A crawler's camera fork rolls endlessly about an axis along the pipe. This shaft carries the fork and takes the drive.

Datum: the front face of the front bearing.
- Fork: flat seat 12 mm ahead, with a 20 mm bore to locate on and four M3 threads at the corners of a 28.15 x 55.24 mm rectangle about the axis. Power and signal leads pass from it through the shaft to a slip ring with a 5 mm rotor.
- Bearings: 6005 at the datum (inner ring's shoulder 32 mm) and 6905, which ends 35 mm behind. Both are already in the housing when the shaft goes in from the front.
- Lip seals: 35 mm shaft, 0.5 to 6.5 mm ahead, against water; 25 mm shaft, 19.5 to 25.5 mm behind, against gas at 1 bar.
- Behind the bearings: a gear with a 14 mm bore between two plates that must turn with the shaft, squeezed with about 600 N. It slips at 1.5 N m.
- A wall stands 50.5 mm behind.
- Knock: 500 N sideways, 150.5 mm ahead.
- 120 a year.

Everything behind the front bearing has to pass its 25 mm bore, so the shaft steps down from front to rear. I turn it from 316. The bands under both lips are ground under size, hard-chromed and ground flush, because grit would score bare stainless. The gas seal's track thus keeps the journal's 24.99 mm.

A 72 mm flange, 5 mm thick, takes the fork on four M3 screws, with a 20 mm pilot and an O-ring ahead of it. The 35 mm seal track ends in a cone that lets the lip ride up. It runs down to 32 mm, so it bears on the front bearing's inner ring only.

Behind the rear bearing a step takes the clutch's 600 N, so none of it loads the bearings. An M14 x 1 thread with flats 12.5 mm apart keys the plates.

A 10 mm bore passes the leads. The knock gives 78 N m at the front bearing, or 52 MPa.

The part in CadQuery (millimetres):

```python
"""Roll spindle. Both seals run on hard chrome that is ground flush after plating, so the gas seal's track has the journal's size and passes the front bearing.
z runs to the rear from a plane 1 mm ahead of the front bearing's front face, so the brief's datum lies at z = 1."""

import math
import cadquery as cq

SIDES = (-1, 1)
CLEAR = {2: 2.4, 2.5: 2.9, 3: 3.4, 4: 4.5, 5: 5.5, 6: 6.6, 8: 9}  # ISO 273 medium
SINK = 2.24  # ISO 10642 head, in diameters
GLAND = {1: (1.5, 0.75), 1.5: (2.0, 1.15), 2: (2.7, 1.5)}  # O-ring cord: groove width, depth
BEARINGS = {"6002": (15, 32, 9, 20.4), "6902": (15, 28, 7, 19.2), "6005": (25, 47, 12, 32), "6905": (25, 42, 9, 30.2), "6801": (12, 21, 5, 14.9)}  # bore, outside, width, inner ring
SLIP, LEAD = 0.04, 0.5  # play of a pilot on its diameter; lead-in chamfer
FIT = 0.01  # a shaft is so much over size where a bearing is pressed on (k5), and under where it slides (g5)
END_PLAY = 0.1  # the clutch's step lies so far behind the rear bearing
ROLL_BEARINGS = {"6005": 1, "6905": 27}  # the 500 N knock puts 3.7 and 3.2 kN on them; their static ratings are 5.85 and 4.3 kN
ROLL_SEAL = (35, 52, 6)
ROLL_SEAL_LEAD, GAS_SEAL_LEAD = (1.5, 2.8), (0.75, 1.5)  # cones on the spindle for their lips: depth, length
FLANGE_D, FLANGE_T, FORK_SEAT, FLANGE_PCD, FLANGE_ANGLE = 72, 5, -11, 62, 63
SPINDLE_BORE = 10
SPINDLE_NOSE_D = 20
SPINDLE_NOSE_L = 6
SPINDLE_M = 14
SPINDLE_FLATS = 12.5
SPINDLE_END = 51


def polar(r, angle):
    return r * math.cos(math.radians(angle)), r * math.sin(math.radians(angle))


def four(x, y):
    return [(i * x, j * y) for i in SIDES for j in SIDES]


def ring_groove(r, z, cord):
    """The corners of an O-ring groove in a shaft, toward +z."""
    wide, deep = GLAND[cord]
    return (r, z - wide / 2), (r - deep, z - wide / 2), (r - deep, z + wide / 2), (r, z + wide / 2)


FLANGE_SCREWS = four(*polar(FLANGE_PCD / 2, FLANGE_ANGLE))
FRONT_BEARING, REAR_BEARING = ROLL_BEARINGS.values()
SPINDLE_RING, SPINDLE_D = FORK_SEAT - SPINDLE_NOSE_L / 2, BEARINGS["6005"][0] - FIT
SPINDLE_STEP = REAR_BEARING + BEARINGS["6905"][2] + END_PLAY  # the clutch presses on this step, so that none of its force passes the bearings

bore, journal, track, pilot, thread = SPINDLE_BORE / 2, SPINDLE_D / 2, ROLL_SEAL[0] / 2, (SPINDLE_NOSE_D - SLIP) / 2, SPINDLE_M / 2
nose, flange, shoulder = FORK_SEAT - SPINDLE_NOSE_L, FORK_SEAT + FLANGE_T, FRONT_BEARING

# half the section of the turned piece: (r, z)
profile = [
    (bore, nose + 0.8),
    (bore + 0.8, nose),
    (pilot - LEAD, nose),
    (pilot, nose + LEAD),
    *ring_groove(pilot, SPINDLE_RING, 1.5),
    (pilot, FORK_SEAT),
    (FLANGE_D / 2, FORK_SEAT),
    (FLANGE_D / 2, flange - LEAD),
    (FLANGE_D / 2 - LEAD, flange),
    (track, flange),
    (track, shoulder - ROLL_SEAL_LEAD[1]),
    (track - ROLL_SEAL_LEAD[0], shoulder),
    (journal, shoulder),
    (journal, SPINDLE_STEP - GAS_SEAL_LEAD[1]),
    (journal - GAS_SEAL_LEAD[0], SPINDLE_STEP),
    (thread, SPINDLE_STEP),
    (thread, SPINDLE_END - 0.7),
    (thread - 0.7, SPINDLE_END),
    (bore, SPINDLE_END),
]
spindle = cq.Workplane("XZ").polyline(profile).close().revolve(360, (0, 0), (0, 1))

# flats on the thread
flats = (
    cq.Workplane("XY", origin=(0, 0, SPINDLE_STEP))
    .pushPoints([(i * (SPINDLE_FLATS + SPINDLE_M) / 2, 0) for i in SIDES])
    .rect(SPINDLE_M, 2 * SPINDLE_M)
    .extrude(SPINDLE_END)
)
spindle = spindle.cut(flats)

# countersunk flange screws
spindle = (
    spindle.copyWorkplane(cq.Workplane("XY", origin=(0, 0, flange)))
    .pushPoints(FLANGE_SCREWS)
    .cskHole(CLEAR[3], SINK * 3 + 0.04, 90)
)

result = spindle
```
